Please design the front top skin of a robot hull: 390 mm wide, rainproof, 40 a year. Sizes are from the centre line and rearward from the nose face.

- Side plates carry it 170 to 195 mm out. The top edge starts with a 22 x 22 mm slope at the nose. M3 threads sit 176 mm out: mid-slope, and at 50, 140 and 220. From 379 the plates rise above deck level.
- M5 threads for rails, handles and the skin itself lie under it, 82 mm out at 32, 128, 248 and 368, and 153 mm out at 85, 248 and 368. 
- A 260 x 72 mm battery lifts out, centred at 311. Its plug reaches 145 mm out.
- The hatch's M3 screws, from that centre: 0, ±60, ±120 across by ±43, needing threads here; and ±176 by ±33, into the side plates.
- The nose sheet ends 22.5 mm below deck level, with a foam seal behind the joint. Its top corners are left open down to 37.5 mm below deck level: beyond 138.5 mm out at the top, slanting from 25 mm below deck level to 149 mm out at the bottom.
- A 6 mm seal strip lies across at 384.

One folded sheet covers flat, slope and nose corners without a seam on top. It is 5052-H32, which folds without cracking, laser-cut and bent to a 3 mm inner radius. At 2 mm thick, it just takes an M3 countersink, which goes 1.66 mm deep, so the eight edge screws lie flush.

At the nose, only two corner tabs fold down, 37 mm below deck level, to close the open corners. Between them the sheet stops on the slope.

The battery opening is 296 x 76 mm. It gives the pack 2 mm at front and back, and the plug 3 mm at the side. Ten 4.2 mm holes around it take self-clinching nuts, since 2 mm of sheet is too thin for M3 threads.

The sheet ends at 390, past the seal strip. Its rear corners are notched from 375, so they clear the rising side plates. The rails' and handles' screws pass through 5.5 mm holes. Outer edges are broken 0.3 mm for the paint.

CAD program (CadQuery, mm):

```python
"""Deck. x runs across from the centre line, y rearward with the nose face at -300, z up with deck level at 157."""

import math
import cadquery as cq

CLEAR = {2: 2.4, 3: 3.4, 4: 4.5, 5: 5.5, 6: 6.6, 8: 9}
CLINCH = {3: (4.2, 6.3, 1.5), 4: (5.4, 7.9, 2)}  # self-clinching nuts: hole, body, height
SINK = 2.24  # ISO 10642 head, in diameters
EDGE_BREAK = 0.3  # cut edges of the outside are broken before coating: tumbled, or on long pieces chamfered on the mill or brushed
HULL_X = 195
RIM_X = 170
SCREW_X = 176
NOSE = -300
DECK_Z = 157
BEVEL = 22
SHEET, BEND_R = 2, 3
CEILING = DECK_Z - SHEET
DECK = [(NOSE, 120), (NOSE, DECK_Z - BEVEL), (NOSE + BEVEL, DECK_Z), (90, DECK_Z)]
DECK_SCREWS = {1: [15.5], 2: [28, 118, 198]}
BULKHEAD_Y = (-52, 68)
BEAM_Y = (-268, -172)
BATTERY = (260, 72, 112)
BATTERY_Y = 11
HATCH_ENDS, HATCH_NUTS = [(x, y) for x in (-SCREW_X, SCREW_X) for y in (-33, 33)], [(x, y) for x in range(-120, 121, 60) for y in (-43, 43)]
RAIL_X = 82
HANDLE_X = 153
HANDLE_Y = -215


def bent_sheet():
    setback = SHEET * math.tan(math.radians(22.5))
    inner = [
        (NOSE + SHEET, 120),
        (NOSE + SHEET, DECK_Z - BEVEL - setback),
        (NOSE + BEVEL + setback, CEILING),
        (90, CEILING),
    ]
    sheet = cq.Workplane("YZ").polyline(DECK + inner[::-1]).close().extrude(HULL_X, both=True)
    for line, radius in ((DECK, BEND_R + SHEET), (inner, BEND_R)):
        corners = cq.selectors.NearestToPointSelector((0, *line[1])) + cq.selectors.NearestToPointSelector((0, *line[2]))
        sheet = sheet.edges("|X").edges(corners).fillet(radius)
    return sheet


def is_outside(face):
    """Whether a face belongs to the outer skin: nose, bevel, deck and the bends between them."""
    return all(
        min(v.Y - NOSE, DECK_Z - v.Z, (v.Y - NOSE) - (v.Z - DECK_Z + BEVEL)) < 0.01
        for v in face.Vertices()
    )


def break_rim(sheet):
    """Breaks the cut edge all round the outside of a bent sheet."""
    borders = [e for f in sheet.faces().vals() if is_outside(f) for e in f.outerWire().Edges()]
    rim = [e for e in borders if sum(e.isSame(other) for other in borders) == 1]
    return sheet.newObject(rim).chamfer(EDGE_BREAK)


def shifted(points, by):
    return [(x + by[0], y + by[1]) for x, y in points]


TOP_X = (-HANDLE_X, -RAIL_X, RAIL_X, HANDLE_X)

# the bevel's outer face, with y running up it from the nose
bevel = cq.Workplane(cq.Plane(origin=(0, *DECK[1]), xDir=(1, 0, 0), normal=(0, -1, 1)))
top = cq.Workplane("XY", origin=(0, 0, DECK_Z))

# only two corner tabs fold down over the nose
nose_gap = bevel.center(0, 3 - 15).rect(2 * 139, 30).extrude(30, both=True)
tab_slants = (
    cq.Workplane("XZ", origin=(0, NOSE, 0))
    .polyline([(149, 120), (139, 132), (-139, 132), (-149, 120)])
    .close()
    .extrude(-SHEET)
)
notch_x = (RIM_X - 0.5 + 200) / 2
rear_notches = (
    cq.Workplane("XY", origin=(0, 0, CEILING))
    .pushPoints([(-notch_x, 87.5), (notch_x, 87.5)])
    .rect(200 - (RIM_X - 0.5), 25)
    .extrude(SHEET)
)
deck = break_rim(bent_sheet().cut(nose_gap).cut(tab_slants).cut(rear_notches))

battery_opening = (
    cq.Workplane("XY", origin=(0, BATTERY_Y, CEILING))
    .box(BATTERY[0] + 36, 76, SHEET, centered=(True, True, False))
    .edges("|Z")
    .fillet(4)
)
deck = deck.cut(battery_opening)

top_holes = [(x, y) for x in TOP_X for y in (*BULKHEAD_Y, *(BEAM_Y if abs(x) == RAIL_X else [HANDLE_Y]))]
bevel_screws = [(x, s) for s in DECK_SCREWS[1] for x in (-SCREW_X, SCREW_X)]
top_screws = [(x, NOSE + BEVEL + s) for s in DECK_SCREWS[2] for x in (-SCREW_X, SCREW_X)]

result = (
    deck.copyWorkplane(top)
    .pushPoints(top_holes)
    .hole(CLEAR[5])
    .copyWorkplane(top)
    .pushPoints(shifted(HATCH_NUTS, (0, BATTERY_Y)))
    .hole(CLINCH[3][0])
    .copyWorkplane(top)
    .pushPoints(shifted(HATCH_ENDS, (0, BATTERY_Y)))
    .hole(CLEAR[3])
    .copyWorkplane(top)
    .pushPoints(top_screws)
    .cskHole(CLEAR[3], SINK * 3, 90)
    .copyWorkplane(bevel)
    .pushPoints(bevel_screws)
    .cskHole(CLEAR[3], SINK * 3, 90)
)
```
